- Links a toy's winding shaft to its mainspring, and drives the main gear in one direction only. It clicks past while being wound.
- Datum: the face of a collar on the 2.0 mm steel shaft; distances along the shaft in mm. Under the hub the shaft has a straight knurl, 2.1 across its crests.
- Mainspring: strip 4.0 × 0.1, from −0.15 to 3.85, inner coil radius 2.6. Its end is curled inward at 0.4 radius through 115°. The hub enters the coil at any angle, and must be able to overrun a slack spring.
- Partition: 6.2 hole, 4.0 to 5.0.
- Main gear: recess from 5.4 to 6.5 with eight notches, crests at radius 5.9, roots at 6.3, driving faces raked 12°. Its 3.8 hub also starts at 5.4.
- Loads: 20 N mm in winding; 100 N mm in the driving direction if a child twists it.
- 100,000 a year.

Clicking needs a springy part and driving needs a stiff one, so the pawls are straight struts. Winding bends them; driving only presses them along their length.

There are two, 0.7 × 1.1 mm, with centrelines 4.2 mm off the axis. At 100 N mm each carries 12 N, or 15 MPa. Passing a crest bends the tip about 0.5 mm over 6.5 mm of free length: 1.5 × 0.7 × 0.5 / 6.5² = 1.2 % strain. Acetal takes that repeatedly, and it moulds drum, disc and pawls as one piece.

The drum is 5.2 mm across to fill the inner coil. Its notch holds the spring's curl, and a ramp behind the notch lets the drum overrun. The first millimetre is a 45° cone that opens the coil as the hub goes in.

A 5.8 mm disc fills the partition's hole with 0.2 mm to spare, so the inner coils stay in their room. The bore is 1.98 mm for a press fit against the collar. The knurl's crests bite 0.06 mm into it all round and carry the torque; friction alone would fade as the acetal creeps.

The model, in FreeCAD:

```python
"""Ratchet hub. Z runs along the shaft, and the collar's face, the brief's datum, lies at Z = -5.1."""

from math import cos, radians, sin, sqrt
import FreeCAD as App
import Part
from FreeCAD import Vector

WALL = 1.0
GRIP = 0.02
SLIP = 0.05  # the least step or gap
FLOAT = 0.15  # end float on each side of a wheel
LEAD_IN = 0.3
ORIGIN, Z_AXIS = Vector(0, 0, 0), Vector(0, 0, 1)


def polar(radius, angle, centre=ORIGIN):
    return centre + Vector(radius * cos(radians(angle)), radius * sin(radians(angle)), 0)


def polygon_face(points):
    return Part.Face(Part.makePolygon(points + [points[0]]))


ARBOR_D = 2.0
CASE_HALF, SPRING_ROOM = 6.4, 4.3
CASE_FLOOR = CASE_HALF - WALL
PARTITION_FROM = SPRING_ROOM - CASE_FLOOR
PARTITION_TO = PARTITION_FROM + WALL
TRAIN_FROM = PARTITION_TO + FLOAT
FIRST_PLANE = TRAIN_FROM + FLOAT
HUB_FROM = 2 * FLOAT - CASE_FLOOR
DRUM_R, DRUM_TIP_R, DRUM_NOTCH_R, DRUM_FLOOR_TO, DRUM_RAMP_TO = 2.6, 1.6, 1.8, 25, 65
NOSE_R, INNER_HOOK, INNER_TAB = 0.4, 115, 0.2
DRUM_NOSE = Vector(DRUM_R - NOSE_R, 0, 0)
NOTCH_R = 6.3
PAWL_OFFSET, PAWL_THICKNESS, PAWL_WIDTH, PAWL_RAKE = 4.2, 0.7, 1.1, 12
SPOKE = [
    Vector(-3.2, PAWL_OFFSET + PAWL_THICKNESS / 2, 0),
    Vector(-4.4, 2.5, 0),
    Vector(-2.6, -0.6, 0),
    Vector(-1.9, 1.8, 0),
    Vector(-2.4, 3.0, 0),
    Vector(-2.4, PAWL_OFFSET - PAWL_THICKNESS / 2, 0),
]
PAWL_TIP = Vector(sqrt((NOTCH_R - SLIP) ** 2 - SPOKE[0].y ** 2), SPOKE[0].y, 0)
MAIN_HUB_D, HUB_DISC_D = 3.8, 5.8


def bore_section(d, start, end, lead_in=LEAD_IN):
    """Half section of a bore that is entered at its start, over a lead-in."""
    way = 1 if end > start else -1
    return polygon_face([
        Vector(0, 0, start),
        Vector(d / 2 + 2 * lead_in / 3, 0, start),
        Vector(d / 2, 0, start + way * lead_in),
        Vector(d / 2, 0, end),
        Vector(0, 0, end),
    ])


# Round drum with the notch that the spring hooks in; its ramp lets the arbor overrun a slack spring
rim = Part.makeCircle(DRUM_R, ORIGIN, Z_AXIS, DRUM_RAMP_TO, 360)
nose = Part.makeCircle(NOSE_R, DRUM_NOSE, Z_AXIS, 0, INNER_HOOK)
nose_end = polar(NOSE_R, INNER_HOOK, DRUM_NOSE)
notch = Part.makePolygon([
    nose_end,
    polar(INNER_TAB + SLIP, INNER_HOOK + 90, nose_end),
    polar(DRUM_NOTCH_R, DRUM_FLOOR_TO),
    polar(DRUM_R, DRUM_RAMP_TO),
])
drum = Part.Face(Part.Wire([rim, nose] + notch.Edges))
drum.translate(Vector(0, 0, HUB_FROM))
hub = drum.extrude(Vector(0, 0, PARTITION_FROM - HUB_FROM))

# Cone that opens the spring's eye and lifts its hook, at whatever angle the hub comes in
cone = polygon_face([
    Vector(DRUM_TIP_R, 0, HUB_FROM),
    Vector(2 * DRUM_R, 0, HUB_FROM),
    Vector(2 * DRUM_R, 0, HUB_FROM + 2 * DRUM_R - DRUM_TIP_R),
])
hub = hub.cut(cone.revolve(ORIGIN, Z_AXIS, 360))

# Disc that shuts the partition's hole, so that the inner coils stay in their plane
disc = Part.makeCylinder(HUB_DISC_D / 2, FIRST_PLANE - PARTITION_FROM, Vector(0, 0, PARTITION_FROM))
hub = hub.fuse(disc)

# Two pawls on stiff spokes, round the seat of the main gear's hub
heel = polar(PAWL_THICKNESS / cos(radians(PAWL_RAKE)), -90 - PAWL_RAKE, PAWL_TIP)
pawl = polygon_face(SPOKE + [heel, PAWL_TIP]).extrude(Vector(0, 0, PAWL_WIDTH))
pawl.translate(Vector(0, 0, FIRST_PLANE))
ring = Part.makeCylinder(HUB_DISC_D / 2, PAWL_WIDTH, Vector(0, 0, FIRST_PLANE))
seat = Part.makeCylinder(MAIN_HUB_D / 2 + FLOAT, PAWL_WIDTH, Vector(0, 0, FIRST_PLANE))
pawls = ring.multiFuse([pawl, pawl.rotated(ORIGIN, Z_AXIS, 180)]).cut(seat)
hub = hub.fuse(pawls).removeSplitter()

bore = bore_section(ARBOR_D - GRIP, HUB_FROM, FIRST_PLANE).revolve(ORIGIN, Z_AXIS, 360)
result = hub.cut(bore).removeSplitter()
Part.show(result)
```
